- Sits between a robot's roll reducer and the large bearing in front of it, in one Ø90 bore. It carries the bearing's outer ring, and passes on the clamping force to the reducer's flange.
- Distances are from the reducer's seat, along the axis.
- Reducer: flange Ø90, 7 thick, with twelve 3.4 holes on Ø82 over M3 threads in the housing. Its fixed body goes on at Ø74 up to 20.
- A Ø70 journal turns inside, from 21 to 25.
- Crossed roller bearing, 60 x 90 x 13, starts at 25. Its outer ring begins at about Ø75, and is pressed from the front over Ø81 to 90.
- The bearing takes up to 200 N m of tilt.
- Reducers differ slightly in height; the ring must sit within 0.01 of its place.
- 300 a year, each matched to its reducer.

Reducer and bearing share one bore, so there is no room for separate screws. One ring does both jobs. The reducer's twelve M3 screws pass through it, with heads sunk 4 mm, so the bearing can sit flat on top.

I turn it from thick C45 tube, 89.9 outside and 18 long. The bore is 74.3, which clears the reducer's body by 0.15 all round and the turning journal by about 2. The last millimetre opens to Ø81. The bearing's ring is then held over the same band as from the front, and isn't bent between two unequal faces.

A tilt of 200 N m gives at most 200 000 / (π x 42.7²) = 35 N per mm of ring. That is about 8 MPa on the 4.5 mm band, and more beside the counterbores, which is still little for steel.

The ring is faced to suit its reducer. A plain turned end makes that quick.

CAD program (CadQuery, mm):

```python
"""J4 spacer. z runs along the axis, from the reducer toward the bearing; the reducer's seat is at z = 56, so the ring lies from 63 to 81."""

import cadquery as cq

CLEAR = {3: 3.4, 4: 4.5, 5: 5.5, 6: 6.6, 8: 9, 10: 11, 12: 13.5}

CROSSED_OD = 90  # outer diameter
ROLL_FLANGE = 7
ROLL_BODY = 70
ROLL_OUT_Z = 23
ROLL_SCREWS = (82, 12)  # pitch circle diameter, count
J4_SEAT = 56
HUB_X = J4_SEAT + ROLL_OUT_Z
J4_BEARING_X = HUB_X + 2
RING_SHOULDER = 81
SPACER_OD = CROSSED_OD - 0.1
SPACER_BORE = ROLL_BODY + 4.3
SPACER_Z = J4_SEAT + ROLL_FLANGE
SHOULDER_DEPTH = 1
EDGE = 0.3

# the ring, with the recess for the bearing's outer ring
spacer = (
    cq.Workplane("XY", origin=(0, 0, SPACER_Z))
    .circle(SPACER_OD / 2)
    .circle(SPACER_BORE / 2)
    .extrude(J4_BEARING_X - SPACER_Z)
    .faces(">Z")
    .workplane()
    .circle(RING_SHOULDER / 2)
    .cutBlind(-SHOULDER_DEPTH)
)

# all outer corners; the recess's inner corner stays sharp
spacer = (
    spacer.edges("%CIRCLE")
    .filter(
        lambda e: abs(e.radius() - RING_SHOULDER / 2) > 0.01
        or e.Center().z > J4_BEARING_X - SHOULDER_DEPTH / 2
    )
    .chamfer(EDGE)
)

# counterbored screw holes
result = (
    spacer.copyWorkplane(cq.Workplane("XY", origin=(0, 0, J4_BEARING_X)))
    .polarArray(ROLL_SCREWS[0] / 2, 0, 360, ROLL_SCREWS[1])
    .cboreHole(CLEAR[3], 6, 4)
)
```
